- Keeps coarse dirt in a hand jack's oil store out of the pump's ball valves.
- Sits in a vertical suction port in the iron base: 5 mm diameter, about 20 mm deep. A recess at its mouth is 8 mm across and 1.2 mm deep at its rim. Its floor slopes inward as the 118° drill leaves it, and meets the port 2.1 mm below the surface.
- A flat gasket lies on the surface round the port. Its inner edge passes 2.5 mm from the port's axis, so it covers part of the recess.
- Above the surface, walls stand 5.4 mm or more from the port's axis.
- The pump draws 2 ml a stroke, in about half a second, at no more than atmospheric pressure.
- Mineral oil, −20 to 40 °C.
- 50,000 a year.

Suction has little pressure to spare, so the openings must be larger than the passage behind them. I choose a slotted thimble that stands up in the oil. Four slots, 0.6 mm wide and about 7 mm high inside, give 17 mm², over twice the 7.5 mm² of its throat, which is 3.1 mm across at the foot of the slots. Grains above 0.6 mm stay out; finer ones pass.

It is one PA6 moulding, made in two mould halves with a core from below, so the inside widens downward to let the core go. The gate is on the tip, away from the fit.

The 4 mm foot is 5.1 mm across, and its lower 3.1 mm press into the 5 mm port. The flange, 7.8 mm across and 1 mm thick, lies 0.2 mm below the surface. The gasket lies flat across part of it and keeps it from working out.

The part in FreeCAD (millimetres):

```python
"""Filter."""

import FreeCAD as App
import Part
from FreeCAD import Vector

FILTER_PORT = 5
FILTER_D = 8
FILTER_H, FILTER_FOOT, FILTER_FLANGE, FILTER_WALL, FILTER_SLOT = 9, 4, 1, 0.8, 0.6


def turned(*outline):
    """A solid of revolution about z through the points (diameter, z)."""
    points = [Vector(d / 2, 0, z) for d, z in outline]
    profile = Part.Face(Part.makePolygon(points + points[:1]))
    return profile.revolve(Vector(0, 0, 0), Vector(0, 0, 1), 360)


def filter_room():
    top = FILTER_H - FILTER_WALL
    return turned((0, -FILTER_FOOT), (FILTER_PORT - 1.5, -FILTER_FOOT), (FILTER_PORT - 1.7, 0), (FILTER_PORT - 3.4, top), (0, top))


# A slotted thimble, the underside of its flange at z = 0
thimble = turned((0, -FILTER_FOOT), (FILTER_PORT + 0.1, -FILTER_FOOT), (FILTER_PORT + 0.1, 0), (FILTER_D - 0.2, 0), (FILTER_D - 0.2, FILTER_FLANGE),
                 (FILTER_PORT, FILTER_FLANGE), (FILTER_PORT - 1.6, FILTER_H), (0, FILTER_H))
slot = Part.makeBox(FILTER_D, FILTER_SLOT, FILTER_H,
                    Vector((FILTER_PORT - 3.4) / 2, -FILTER_SLOT / 2, FILTER_FLANGE))
slots = Part.makeCompound(
    [slot.rotated(Vector(0, 0, 0), Vector(0, 0, 1), angle) for angle in (0, 90, 180, 270)]
)

result = thimble.cut(filter_room()).cut(slots).removeSplitter()
Part.show(result)
```
